- Cools three power converters in a drone's sealed hull and closes the hull's cooling window.
- Datum: centre of the window, at the top of the squeezed foam seal; x along the air flow, z up, mm.
- Window: 118 (x) by 88. The seal lies round it.
- Converters above: bases 96 x 26, at y -30, 0, 30, each with M3 screws at x ±43. Together they shed 66 W.
- Spacers with M3 studs, 6 long, hold the part from above at (±58, ±50). An M3 earth screw goes in at (28, -50).
- An air shroud below is held by M3 screws at (±40, ±50); its floor lies at z -25. Two small blowers push air through along x.
- Outside is rain, inside is 400 V.
- 100 a year.

One side must be dry and flat, the other wet and full of fins. An extruded comb in 6063-T6 gives both in one section; milling the deep gaps from solid would cost far more machine time on each piece.

The base is 132 x 112 x 6 mm. Below it stand 14 fins, 1.5 mm thick at a pitch of 6 mm and 24 mm high, which leaves 1 mm to the shroud's floor. They offer 14 × 2 × 24 × 116 mm = 0.078 m². At an assumed 30 W/m²K, 66 W warms them by about 28 K, which is to be tested.

After sawing, the fins are milled back to a length of 116 mm, so they pass the 118 mm window and leave a flat land for the seal at both ends.

The threads for converters and shroud are blind, 3.75 mm deep, so no water creeps through. The spacer and earth holes go through, but lie over the seal. The part isn't anodised, because the coating would insulate the converters' cases and the earth terminal.

The part in CadQuery (millimetres):

```python
"""Heat sink."""

import cadquery as cq

SINK_EARTH = (28, -50)
SINK_SIZE = (132, 112)
SINK_T = 6
FINS, FIN_PITCH, FIN_T, FIN_H, FIN_LENGTH = 14, 6, 1.5, 24, 116
SINK_POSTS = [(x, y) for x in (-58, 58) for y in (-50, 50)]
SHROUD_SCREWS = [(x, y) for x in (-40, 40) for y in (-50, 50)]
SINK_DEPTHS = (3.75, 4.5)
CONVERTER_YS = (-30, 0, 30)
CONVERTER_HOLE = 43


def tapped_holes(diameter, pitch, thread, drilled):
    """A blind tapped hole, from z = 0 downward, with the drill's point."""
    core = (diameter - pitch) / 2
    return (
        cq.Workplane("XZ")
        .polyline([(0, 0), (diameter / 2, 0), (diameter / 2, -thread), (core, -thread), (core, -drilled), (0, -drilled - 0.6 * core)])
        .close()
        .revolve(360, (0, 0, 0), (0, 1, 0))
    )


CONVERTER_HOLES = [(x, y) for y in CONVERTER_YS for x in (-CONVERTER_HOLE, CONVERTER_HOLE)]

bottom = cq.Workplane("XY")
top = cq.Workplane("XY", origin=(0, 0, SINK_T))

# blind, to keep the rain out
tapped = tapped_holes(3, 0.5, *SINK_DEPTHS)
tapped_down = tapped.val()
tapped_up = tapped.rotate((0, 0, 0), (1, 0, 0), 180).val()

sink = (
    cq.Workplane("XY")
    .rect(*SINK_SIZE)
    .extrude(SINK_T)
    .copyWorkplane(bottom)
    .rarray(1, FIN_PITCH, 1, FINS)
    .rect(FIN_LENGTH, FIN_T)
    .extrude(-FIN_H)
    .copyWorkplane(top)
    .pushPoints([*SINK_POSTS, SINK_EARTH])
    .hole(3)
    .copyWorkplane(top)
    .pushPoints(CONVERTER_HOLES)
    .cutEach(lambda loc: tapped_down.moved(loc), useLocalCoords=True)
    .copyWorkplane(bottom)
    .pushPoints(SHROUD_SCREWS)
    .cutEach(lambda loc: tapped_up.moved(loc), useLocalCoords=True)
)

result = sink
```
